A plastic controller is pushed into a panel from the front until its bezel meets it, and this part holds it from behind. The panel's opening is 92 mm square. Two posts on the case, 82 mm apart and centred above and below its middle, end 23.5 mm behind the panel's rear face; each takes a 2.9 mm tapping screw, tightened to about 100 N. The circuit board lies 5.4 mm behind that face, with plugs and wires that need the space behind it. Other parts on the panel begin 60 mm above and 80 mm below the middle. It works in a dry electrical compartment, and 1,200 are made a year.

For the screws to draw the bezel tight, the clamp has to stand on the panel and not on the posts. I fold a stirrup from 1.5 mm galvanised sheet. Its legs are 100 mm apart over the outside, so they stand 2.5 mm beyond the opening's edges.

Inside it is 24 mm high, 0.5 more than the posts. That gap is what lets the screws pull; with none, they would only clamp the stirrup to the plastic.

The strip is 30 wide and leaves the rest of the board's back open for plugs. Each screw pulls 8.25 mm from its leg: 100 N × 8.25 on the section beside the Ø3.4 hole gives about 83 MPa. Laser cutting and two bends make it; tumbling takes off the burrs near the wires, and the zinc needs no further coating.

CAD program (CadQuery, mm):

```python
"""Controller clamp."""

import cadquery as cq

PANEL_T = 2.5
CLAMP_W = 30
CLAMP_T = 1.5
CASE_D = 26
CASE_CLAMP = (100, CASE_D - PANEL_T + CLAMP_T + 0.5)  # clear of the posts, so that its screws draw the bezel tight
POST_PITCH = 82
CLEAR = {3: 3.4, 4: 4.5, 5: 5.5, 6: 6.6, 8: 9}


def channel(width, height, t, length):
    """Folded channel that stands on its toes."""
    inside = (
        cq.Workplane("XY")
        .box(length, width - 2 * t, height - t, centered=(True, True, False))
        .edges("|X and >Z")
        .fillet(t)
    )
    return (
        cq.Workplane("XY")
        .box(length, width, height, centered=(True, True, False))
        .edges("|X and >Z")
        .fillet(2 * t)
        .cut(inside)
    )


def make_panel_clamp(span, height, pitch, hole):
    """Stirrup whose legs stand on the back of the panel"""
    return (
        channel(span, height, CLAMP_T, CLAMP_W)
        .faces(">Z")
        .workplane(origin=(0, 0, height))
        .pushPoints([(0, -pitch / 2), (0, pitch / 2)])
        .hole(hole)
    )


result = make_panel_clamp(*CASE_CLAMP, POST_PITCH, CLEAR[3])
```
